This is the front bearing of a miniature DC motor, for a hardened 2.0 mm shaft. Measured rearward from the outside of the can's front face, its seat is a 5.00 mm bore in a drawn steel boss that starts at -1.7 mm, runs straight to -0.2 mm and opens with a 0.8 mm radius onto the flat inner face at +0.6 mm. A nylon thrust washer, 5.0 mm outside and 2.2 mm bore, runs against the bearing at +1.4 mm. Inside the can, mounting pegs leave a circle of 11 mm free.

The shaft turns at 9,900 rpm, up to 15,000 on a high supply, and loads the bearing with 2.5 N sideways. It is never oiled in service. One million a year.

With no oiling in service, the bearing has to carry its own oil: pressed and sintered bronze, filled under vacuum. The bore is 2.02 mm and bears over 2.0 mm of length, so 2.5 N gives 2.5 / (2 × 2) = 0.6 MPa at up to 1.6 m/s, which this bronze carries.

The body is 5.04 mm, 0.04 tight in the boss. Its nose stops 0.5 mm inside the boss's tip, which leaves only 0.9 mm of straight grip. That is too short to hold the bore square, so a flange of 8.0 × 0.8 mm lies on the flat inner face, outside the 0.8 mm radius. It also passes forward thrust into the steel and gives the washer its running face at +1.4 mm.

Both ends of the bore are countersunk, to lead the shaft in. Each chamfer ends in a flat 0.15 mm wide, so that the pressing punches have no knife edges.

CAD program (build123d, mm):

```python
"""Flanged bush. Front bearing. Its flange lies on the inside of the can's face, which squares it and takes the thrust.

z = 0 is the bush's nose and z runs rearward; the outside of the can's front face is at z = 1.2.
"""

from build123d import *

CAN_WALL = 0.6
BOSS_D = 6.2
BOSS_H = 1.7
SEAT_D = BOSS_D - 2 * CAN_WALL
BUSH_GRIP = 0.04
BUSH_BORE = 2.02
BUSH_RECESS, BUSH_MOUTH = 0.5, 0.3
BUSH_CHAMFER, BUSH_LAND = 0.1, 0.15
BUSH_FLANGE_D, BUSH_FLANGE_T, BUSH_ROOT_R = 8.0, 0.8, 0.3  # of the front bush
BUSH_D = SEAT_D + BUSH_GRIP
FRONT_BUSH_Z = BUSH_RECESS - BOSS_H


def corners(sketch, *points):
    """The sketch's vertices nearest to these points."""
    return [sketch.vertices().sort_by_distance((*point, 0))[0] for point in points]


def bush_end(bore, outside, face_z, way, neck_r, neck_l):
    """One end of a bush's half section, from the bore outward. Each chamfer ends in a land for the punch."""
    mouth_r = BUSH_BORE / 2 + BUSH_LAND
    return [(r, face_z + way * depth) for r, depth in (
        (bore / 2, BUSH_MOUTH), (mouth_r, BUSH_MOUTH), (mouth_r + BUSH_MOUTH, 0),
        (neck_r - BUSH_CHAMFER, 0), (neck_r, neck_l), (outside / 2, neck_l))]


bore = BUSH_BORE
outside = BUSH_D

shoulder_z = CAN_WALL - FRONT_BUSH_Z
nose = bush_end(bore, outside, 0, 1, BUSH_D / 2 - BUSH_LAND, BUSH_CHAMFER)
flange = bush_end(bore, BUSH_FLANGE_D, shoulder_z + BUSH_FLANGE_T, -1, BUSH_FLANGE_D / 2 - BUSH_LAND, BUSH_CHAMFER)
with BuildPart() as bush:
    with BuildSketch(Plane.XZ) as section:
        Polygon(*nose, (outside / 2, shoulder_z), (BUSH_FLANGE_D / 2, shoulder_z), *reversed(flange), align=None)
        fillet(corners(section, (outside / 2, shoulder_z)), BUSH_ROOT_R)
    revolve(axis=Axis.Z)

result = bush.part
```
